We need the roof of a small quadcopter's body. A 0.9 kg battery and 2.5 kg of payload are strapped on it, and a full-throttle climb makes that 103 N.

From the aircraft's centre, y toward the tail, in mm:
- M3 standoffs below: (±17.7, −80.7), (±10, −45.5), (±10, 39.2), (±12.5, 118.6).
- Side covers: 1.7 pegs at (±12.7, −28), (±12.7, 48), (±12.7, 104). Their walls stand at least 17.3 from the centreline from y = −40 to 90, and the straps pass down inside them.
- Camera cheeks: tabs 3 × 6 centred at (±13, −70).
- A camera 19 wide sweeps a 12 radius about an axis at y = −84.5, 10 below the roof. Its lens ring, 13 wide, sweeps 12.7.
- A 1.1 lead rises at (6.5, 119.5). The roof must lift off with it plugged in.
- An antenna bracket hooks over a straight edge at x = 18, y = 113.5 to 120.
- A transmitter lies below, centred at y = 80.5.
- The tail's two cheeks, at x = ±13.2 to ±16.2, begin at y = 122, and the roof ends against them.

Yearly need: 10,000.

The longest spans between standoffs are about 85 mm in the middle and 79 mm at the rear. I mill the plate from 2 mm carbon-fibre laminate.

The rear span is the weak one, because two 6 × 22 mm slots over the transmitter leave 18.6 mm of width. With all 103 N at mid-span the stress is 103 × 79.4 / 4 / 12.4 = 165 MPa, against about 500 along the fibres.

Most of the plate is 30.6 mm wide, which leaves at least 2 mm beside the covers for the straps. It widens to 36 mm round the last pair of standoffs, and that gives the bracket its straight edge.

The lead lies in a 3 mm notch that is open to the rear, so the plate lifts away without unplugging it. A hole would trap the plug.

The nose is a fork with a 22.6 mm gap for the tilting camera. Slots of 3.15 × 6.15 mm with relieved corners take the cheeks' tabs.

The part in FreeCAD (millimetres):

```python
"""Top plate."""

import math
import FreeCAD as App
import Part
from FreeCAD import Vector

ARM_T = 6
PLATE_T = 3
TOP_T = 2
BAY_H = 20
Z_BOTTOM = 3.5
Z_ARM = Z_BOTTOM + PLATE_T
Z_MIDDLE = Z_ARM + ARM_T
Z_DECK = Z_MIDDLE + PLATE_T
Z_TOP = Z_DECK + BAY_H
M3_HOLE = 3.2
NOSE_POST, FRONT_POST, REAR_POST, TAIL_POST = (17.7, -80.7), (10, -45.5), (10, 39.2), (12.5, 118.6)
NOSE_GAP = 11.3
SLOT_X = 5.3
SLOT_W = 5
VENT_SLOT = (70, 92)
COAX_AT, COAX_NOTCH = (6.5, 119.5), 3  # open to the rear, so that the plate comes off with the lead plugged in
CHEEK_X = 11.5
CHEEK_T = 3
TAB_Y, TAB_L, TAB_PLAY, DOGBONE_D = -70, 6, 0.15, 1.6
PEG_HOLE = 2
PEGS = [(12.7, -60, Z_DECK, -1), (14, 110, Z_ARM, -1), (12.7, -28, Z_TOP, 1), (12.7, 48, Z_TOP, 1), (12.7, 104, Z_TOP, 1)]
TAIL_FRONT = 122
ROOF_EDGE = 18
SIDES = (1, -1)
QUARTERS = ((1, -1), (-1, -1), (-1, 1), (1, 1))  # front left, front right, rear right, rear left


def outline(corners):
    """A face in XY inside the corners (x, y, radius)."""
    points, turns = [Vector(x, y, 0) for x, y, _ in corners], []
    for k, p in enumerate(points):
        back, on = (points[k - 1] - p).normalize(), (points[(k + 1) % len(points)] - p).normalize()
        half, r = back.getAngle(on) / 2, corners[k][2]
        middle = (back + on).normalize()
        turns.append((p + back * (r / math.tan(half)), p + middle * (r / math.sin(half) - r), p + on * (r / math.tan(half))))
    edges = []
    for turn, following in zip(turns, turns[1:] + turns[:1]):
        edges.append(Part.Arc(*turn).toShape())
        if (turn[-1] - following[0]).Length > 1e-5:
            edges.append(Part.LineSegment(turn[-1], following[0]).toShape())
    return Part.Face(Part.Wire(edges))


def both_halves(corners):
    """The left half's corners, nose to tail, and the right half's back again."""
    return corners + [(-x, y, r) for x, y, r in reversed(corners) if x]


def pair(*points):
    return [(side * x, y) for x, y in points for side in SIDES]


def four(*points):
    return [(sx * x, sy * y) for x, y in points for sx, sy in QUARTERS]


SPACERS = pair(FRONT_POST, REAR_POST)
SHORT_POSTS = pair(NOSE_POST) + SPACERS
LONG_POSTS = pair(TAIL_POST)


def pegs_at(z):
    return pair(*[(x, y) for x, y, level, _ in PEGS if level == z])


TAB_SLOTS = pair((CHEEK_X + CHEEK_T / 2, TAB_Y))


def tab_slots():
    """Slots for the camera cheeks' tabs, their corners relieved for the cutter."""
    width, length = CHEEK_T + TAB_PLAY, TAB_L + TAB_PLAY
    slots = []
    for x, y in TAB_SLOTS:
        slots.append(Part.makeBox(width, length, TOP_T, Vector(x - width / 2, y - length / 2, 0)))
        for dx, dy in four(((width - 1) / 2, (length - 1) / 2)):
            centre = Vector(x + dx, y + dy, 0)
            relief = Part.makeCylinder(DOGBONE_D / 2, TOP_T, centre)
            if dx > 0:
                relief.rotate(centre, Vector(0, 0, 1), 180)  # keeps the seam inside the slot
            slots.append(relief)
    return slots


def nose(depth):
    """The fork that the camera looks out of, and the ear of the nose standoff."""
    x, y = NOSE_POST
    return [(NOSE_GAP, depth, 10), (NOSE_GAP, y - 4.8, 0.8), (x - 2, y - 4.8, 1), (x + 3.8, y - 3.6, 3), (x + 3.8, y + 2.8, 2.5)]


half = [*nose(-73.5), (17.6, -75.5, 2), (17.6, -56, 1), (15.3, -53.5, 1.5), (15.3, 28, 2), (18.6, 32, 2), (18.6, 43, 2), (15.3, 47, 2), (15.3, 96, 2),
        (ROOF_EDGE, 99.5, 2), (ROOF_EDGE, TAIL_FRONT, 2)]
(x, y), r = COAX_AT, COAX_NOTCH / 2
notch = [(x + r, TAIL_FRONT, 0.8), (x + r, y - r, 1.4), (x - r, y - r, 1.4), (x - r, TAIL_FRONT, 0.8)]
plate = outline(half + notch + both_halves(half)[len(half):]).extrude(Vector(0, 0, TOP_T))

cuts = [Part.makeCylinder(M3_HOLE / 2, TOP_T, Vector(x, y, 0)) for x, y in SHORT_POSTS + LONG_POSTS]
cuts += [Part.makeCylinder(PEG_HOLE / 2, TOP_T, Vector(x, y, 0)) for x, y in pegs_at(Z_TOP)]
for side in SIDES:
    x0, x1 = side * SLOT_X - (SLOT_W + 1) / 2, side * SLOT_X + (SLOT_W + 1) / 2
    y0, y1 = VENT_SLOT
    vent = outline([(x0, y0, 1.5), (x1, y0, 1.5), (x1, y1, 1.5), (x0, y1, 1.5)])
    cuts.append(vent.extrude(Vector(0, 0, TOP_T)))
cuts += tab_slots()

result = plate.cut(cuts)
Part.show(result)
```
